Two upright steel plates, the horns, stand on the fork frame of a pallet truck. A hydraulic ram pushes on a pin between them. They need a tie that keeps them parallel and also holds the lower end of a dust cloth.

- Horns: 15 mm thick, inner faces 70 mm apart. Their sloping rear edges are straight for 99 mm from the foot.
- At the foot, the tie meets a horizontal plate that is welded to the frame.
- The ram's head is 44 mm in diameter. Its centre lies 110 mm up the slope from the foot and 31 mm below the edge; it turns there and needs 5 mm of air.
- Cloth: 190 mm wide, with a 24 mm hem under a clamping bar of the same width, with two M5 screws 40 mm apart, 70 mm up the slope.
- Ram force: up to 27.1 kN, shared by both horns.
- 100 a year.

A flat plate between the horns, flush with their sloping edges, ties them and gives the cloth a face to lie on. It is laser cut from 8 mm S355 and welded along both sides and at the foot.

The width is the 70 mm between the horns. The length is 86 mm: the hem ends 82 mm up the slope, so steel backs its full height, and the plate's upper end stays about 11 mm from the ram's head. Across, the plate and the horns' edges back only the middle 100 mm of the hem; the outer 45 mm on each side have just the bar in front of them.

Even if the tie alone passed the full 27.1 kN down to the horizontal plate, its 70 x 8 mm section would see 48 MPa. The thickness also gives the two M5 threads 8 mm of length, so no nuts are needed in the narrow space behind. The lower edge is left square; against the horizontal plate it forms a V that is filled with weld.

The model, in FreeCAD:

```python
"""Horn web, drawn flat: y runs up the slope from the foot, and z = 0 is the face that the cloth lies on.

Its lower edge meets the horizontal plate, and the V between them is welded full.
"""

import FreeCAD as App
import Part
from FreeCAD import Vector

CHEEK_T = 10
INNER_CHEEK_X = 40
SHELF_T = 8
HORN_WEB_L = 86
LINK_T = 15
APRON_ALONG = 70
APRON_HOLES = 40
SIDES = (1, -1)
HORN_X = INNER_CHEEK_X + CHEEK_T - LINK_T

web = Part.makeBox(2 * HORN_X, HORN_WEB_L, SHELF_T, Vector(-HORN_X, 0, 0))
for s in SIDES:
    web = web.cut(Part.makeCylinder(5 / 2, SHELF_T + 2, Vector(s * APRON_HOLES / 2, APRON_ALONG, -1)))

result = web
Part.show(result)
```
